This part joins an oxygen torch to the hollow shaft that tilts it. The shaft offers a flat, 86 mm wide and 200 mm long, with a 46 mm oxygen outlet at its centre. From that centre, M12 threads 19 mm deep lie 75 mm either way along the shaft and 25 mm either way across it.

On the other side the torch begins with two concentric tubes: the oxygen tube, 60.3 mm with a 5 mm wall, and round it a cooling-water jacket of 100 mm with a 3 mm wall. Oxygen stands at 10 bar and must not leak. The torch can lie level with 75 kg at its nozzle, 545 mm from the flat, which with its own weight makes about 520 N m. It works over slabs at 400 °C. Build quantity is three a year.

Oxygen, cooling water and welded stainless tubes all point to 304. At three a year the part is milled from 20 mm plate.

It measures 190 × 116 mm: long enough to reach past the threads, and wide enough to leave 8 mm beside the jacket for its weld. The bore is 50 mm, so it continues the oxygen tube almost without a step. The four 13.5 mm holes lie 79 mm from the centre, which leaves 20 mm between a screw's head and the jacket.

An O-ring of 3 mm cord seals the face. Its groove is 60 to 68 mm in diameter, inside the shaft's 86 mm flat, and 2.3 mm deep, which squeezes the cord by 0.7 mm.

The level torch tries to tip over the flat's edge, 43 mm from the centre. The two far screws, 68 mm from that edge, take about 3.6 kN each, and oxygen pressure adds 0.9 kN. That is small for M12.

CAD program (build123d, mm):

```python
"""Torch flange."""

import math
from itertools import product as pairs
from build123d import *

OXYGEN_BORE = 50
TORCH_SCREWS = list(pairs((-75, 75), (-25, 25)))
TORCH_FLANGE_T = 20


def polar(r, angle, centre=(0, 0)):
    return centre[0] + r * math.cos(math.radians(angle)), centre[1] + r * math.sin(math.radians(angle))


def sized(points, d):
    return [(x, y, d) for x, y in points]


def corners(x0, x1, y0, y1, r=0):
    return [(x0 + r, y0 + r, r), (x1 - r, y0 + r, r), (x1 - r, y1 - r, r), (x0 + r, y1 - r, r)]


def centred(width, height, r=0):
    return corners(-width / 2, width / 2, -height / 2, height / 2, r)


def wrapped(points):
    """The face inside a line drawn anticlockwise through corners (x, y) and round circles (x, y, r); a negative r is a hollow."""
    points = [(*p, 0)[:3] for p in points]
    runs = []
    for (x0, y0, r0), (x1, y1, r1) in zip(points, points[1:] + points[:1]):
        way = math.degrees(math.atan2(y1 - y0, x1 - x0) - math.asin((r1 - r0) / math.hypot(x1 - x0, y1 - y0)))
        runs.append((polar(r0, way - 90, (x0, y0)), polar(r1, way - 90, (x1, y1)), way))
    edges = []
    for (x, y, r), before, after in zip(points, runs[-1:] + runs, runs):
        if r:
            turn = (after[2] - before[2]) % 360 - 360 * (r < 0)
            edges.append(Edge.make_three_point_arc(before[1], polar(r, before[2] + turn / 2 - 90, (x, y)), after[0]))
        edges.append(Edge.make_line(after[0], after[1]))
    face = Face(Wire(edges))
    return face if face.normal_at().Z > 0 else -face


def outline(edge, holes=(), windows=()):
    """A flat sketch: its edge (points for wrapped, or a radius), less round holes (x, y, d) and windows."""
    with BuildSketch() as sketch:
        if isinstance(edge, list):
            add(wrapped(edge))
        else:
            Circle(edge)
        cuts = [Face(Wire.make_circle(d / 2, Plane((x, y, 0)))) for x, y, d in holes] + [wrapped(w) for w in windows]
        if cuts:
            add(cuts, mode=Mode.SUBTRACT)
    return sketch.sketch


GROOVE = (4, 2.3)
SEAL_R = 32

with BuildPart() as part:
    extrude(outline(centred(190, 116, 20), [(0, 0, OXYGEN_BORE), *sized(TORCH_SCREWS, 13.5)]), TORCH_FLANGE_T)
    extrude(outline(SEAL_R + GROOVE[0] / 2, [(0, 0, 2 * SEAL_R - GROOVE[0])]), GROOVE[1], mode=Mode.SUBTRACT)

result = part.part
```
